A fingertip presses this button cap to start playback on a small robot's controller; a second button for storing poses sits nearby, so the two must be told apart by touch. Heights are from the top of the tactile switch's plunger, z = 0. The plunger is 2.4 mm square down to a rim at z = -3, needs 3.5 N and travels 0.25 mm.

Above it, the controller's deck has an 11.2 mm hole on the same axis, from its inner face at z = 0.7 to its top at z = 3.7. Under the deck there is a round space 13.4 mm across. The cap mustn't fall out when the controller is turned over, and the deck must never hold the switch down. It's used indoors, and 100 a year are needed.

To stay captive, the cap has a 12.6 mm flange under the deck's 11.2 mm hole. The flange's top lies 0.5 mm below the deck, so a deck that sits a little low still doesn't press the switch.

The cap is 10.4 mm across, with 0.4 mm of play a side in the hole and the same round the flange, so a press near the edge doesn't jam it. It stands 2.3 mm above the deck. With only 0.25 mm of travel it never sinks flush.

A 2.9 mm square socket, 1.8 mm deep, sits loosely on the plunger, and the flange stays 1.2 mm above the switch's rim. Two raised bars, 5 x 1.1 mm and 0.4 mm high, mark the button for the fingertip.

It is printed solid in PLA, standing on its flange, in 0.1 mm layers so that the bars and the rounded edge come out clean.

The model, in FreeCAD:

```python
"""Play cap."""

import FreeCAD as App
import Part
from FreeCAD import Vector

PLAY = 0.25  # a side, round the switch's plunger
MASTER_H = 8
DECK_H = 8
CAP_D = 10.4
CAP_PROUD = 2.3
CAP_FLANGE_D = 12.6
CAP_FLANGE_T = 2
CAP_PLAY = 0.5  # between flange and deck, so that the deck never presses a button
MARK_H = 0.4
MARK_W = 1.1
MARK_L = 5
MARK_PITCH = 2.4
CEILING = 13
BOARD_Z = 3.4
BOARD_T = 1.6
BOARD_TOP = BOARD_Z + BOARD_T
TACT_H = 7.3
TACT_SQUARE = 2.4
CAP_Z = CEILING - CAP_PLAY
CAP_TOP = MASTER_H + DECK_H + CAP_PROUD - CAP_Z


def button_cap():
    """A cap without its sign; z = 0 is the top of its flange."""
    cap = Part.makeCylinder(CAP_D / 2, CAP_TOP)
    cap = cap.makeFillet(1, [e for e in cap.Edges if e.CenterOfMass.z > CAP_TOP - 0.01])
    flange = Part.makeCylinder(CAP_FLANGE_D / 2, CAP_FLANGE_T, Vector(0, 0, -CAP_FLANGE_T))
    side = TACT_SQUARE + 2 * PLAY
    pocket = Part.makeBox(
        side, side, CAP_FLANGE_T,
        Vector(-side / 2, -side / 2, BOARD_TOP + TACT_H - CAP_Z - CAP_FLANGE_T),
    )
    return cap.fuse(flange).removeSplitter().cut(pocket)


marks = [
    Part.makeBox(MARK_W, MARK_L, MARK_H, Vector(x - MARK_W / 2, -MARK_L / 2, CAP_TOP))
    for x in (-MARK_PITCH / 2, MARK_PITCH / 2)
]

result = button_cap().multiFuse(marks).removeSplitter()
Part.show(result)
```
